Closes the housing of a small tilting camera at the back and over the rear half of its top. Measured from the tilt axis, y to the rear and z up:
- The housing is 42 mm wide. Its sides have 1 mm chamfers along the front, the bottom and the forward top; beside the rear face and the shelf their edges are square. Its rear face lies at y 12, from z −12 to 12.
- Its top is a shelf at z 12 from y 0 back; further forward the top is at z 14, and the two should end flush. The housing's rear top edge has a 2.3 mm radius.
- M2 threads in the rear face at x ±17, z 4.5 and −8.
- A soft pad on the inside presses the camera forward with 20 N and leads off its heat.
- Seen by the customer; wiped clean. 200 a year.

Two faces at right angles and one thickness: that is a single bend in sheet. The cover is cut by laser from 5052-H32, which bends without cracking, then bent, countersunk and anodised.

The step in the housing's top is 2 mm, so the sheet is 2 mm and ends flush. The inside bend radius is 2 mm, a little under the housing's 2.3, so the corner never holds the cover off its seats. The top flange stops 0.2 mm short of the housing's step, and the width is 40 mm, to end in line with the forward top's chamfers; 1 mm of the housing stays bare at each side.

The pad's 20 N acts midway between the screw columns, 34 mm apart. That is 170 N mm on a section of 21.5 × 2 mm, or 12 MPa. The back stays flat and the camera on its seat. The screw heads are countersunk, so nothing stands out as the head turns over.

The part in build123d (millimetres):

```python
"""Camera cover."""

from functools import cache
from math import cos, radians, sin
from build123d import *

CLEARANCE = {1.6: 1.8, 2: 2.4, 2.5: 2.9, 3: 3.4, 4: 4.5}  # ISO 273 medium
SINK = 0.1  # countersunk heads lie this far under the face
SEAM = 0.2
HEAD_X = 21
HEAD_BACK = 14
HEAD_TOP = 14
HEAD_BOTTOM = -12
HEAD_CHAMFER = 1
HEAD_COVER_T = 2
HEAD_SCREWS = [(x, z) for x in (17, -17) for z in (4.5, -8)]


def turned(*corners):
    """A solid of revolution about Z through (radius, z) corners; a third size rounds its corner."""
    with BuildPart() as solid:
        with BuildSketch(Plane.XZ) as section:
            Polygon(*[c[:2] for c in corners], align=None)
            for r, z, blend in (c for c in corners if len(c) > 2):
                fillet(section.vertices().sort_by_distance((r, z))[0], blend)
        revolve(axis=Axis.Z)
    return solid.part


def sink_d(d):
    return 2.24 * d + 2 * SINK  # ISO 10642


def countersunk(d, depth):
    r, top = CLEARANCE[d] / 2, sink_d(d) / 2
    return turned((0, 0), (top, 0), (r, r - top), (r, -depth), (0, -depth))


def facing(at, way, across=None):
    """The place at a point whose z looks along way."""
    return Location(Plane(origin=at, x_dir=across, z_dir=way))


def cut(tool, points, way=(0, 0, 1)):
    """Takes a hole out of the part in hand at each point of a face that looks along way."""
    with Locations(*[facing(p, way) for p in points]):
        add(tool, mode=Mode.SUBTRACT)


def level(points, z):
    return [(x, y, z) for x, y in points]


def fold(flanges, t, r):
    """Adds flanges (x, y, heading, width, angle, leg) of inside radius r to the sheet in hand; they bend up."""
    for x, y, heading, width, angle, leg in flanges:
        with Locations(Location((x, y, 0), (0, 0, heading))):
            add(flange(t, r, width, angle, leg))


def flange(t, r, width, angle, leg):
    way = Vector(cos(radians(angle)), sin(radians(angle))) * leg
    with BuildPart() as bend:
        with BuildSketch(Plane.XZ):
            with BuildLine():
                inner, outer = (CenterArc((0, r + t), radius, -90, angle) for radius in (r, r + t))
                Polyline(inner @ 1, inner @ 1 + way, outer @ 1 + way, outer @ 1)
                Line(inner @ 0, outer @ 0)
            make_face()
        extrude(amount=width / 2, both=True)
    return bend.part


def oblong(x0, x1, y0, y1, r=0, mode=Mode.ADD):
    """A rectangle between bounds, with rounded corners, in the sketch in hand."""
    with Locations(((x0 + x1) / 2, (y0 + y1) / 2)):
        RectangleRounded(x1 - x0, y1 - y0, r, mode=mode) if r else Rectangle(x1 - x0, y1 - y0, mode=mode)


DOWN = (0, 0, -1)
HEAD_COVER_X, HEAD_COVER_BEND = HEAD_X - HEAD_CHAMFER, HEAD_TOP - 2 * HEAD_COVER_T
HEAD_COVER_FLANGES = [(0, HEAD_COVER_BEND, 90, 2 * HEAD_COVER_X, 90, HEAD_BACK - 2 * HEAD_COVER_T - SEAM)]


def head_cover_base():
    with BuildSketch() as base:
        oblong(-HEAD_COVER_X, HEAD_COVER_X, HEAD_BOTTOM + 0.5, HEAD_COVER_BEND)
    return base.sketch


@cache
def make_camera_cover():
    """Closes the head's back and the rear half of its top. Drawn lying on its back: x runs across and y up from the tilt axis;
    z = 0 is its outside, 14 mm behind that axis, and z looks forward."""
    with BuildPart() as cover:
        extrude(head_cover_base(), HEAD_COVER_T)
        fold(HEAD_COVER_FLANGES, HEAD_COVER_T, HEAD_COVER_T)
        cut(countersunk(2, HEAD_COVER_T), level(HEAD_SCREWS, 0), DOWN)
    return cover.part


result = make_camera_cover()
```
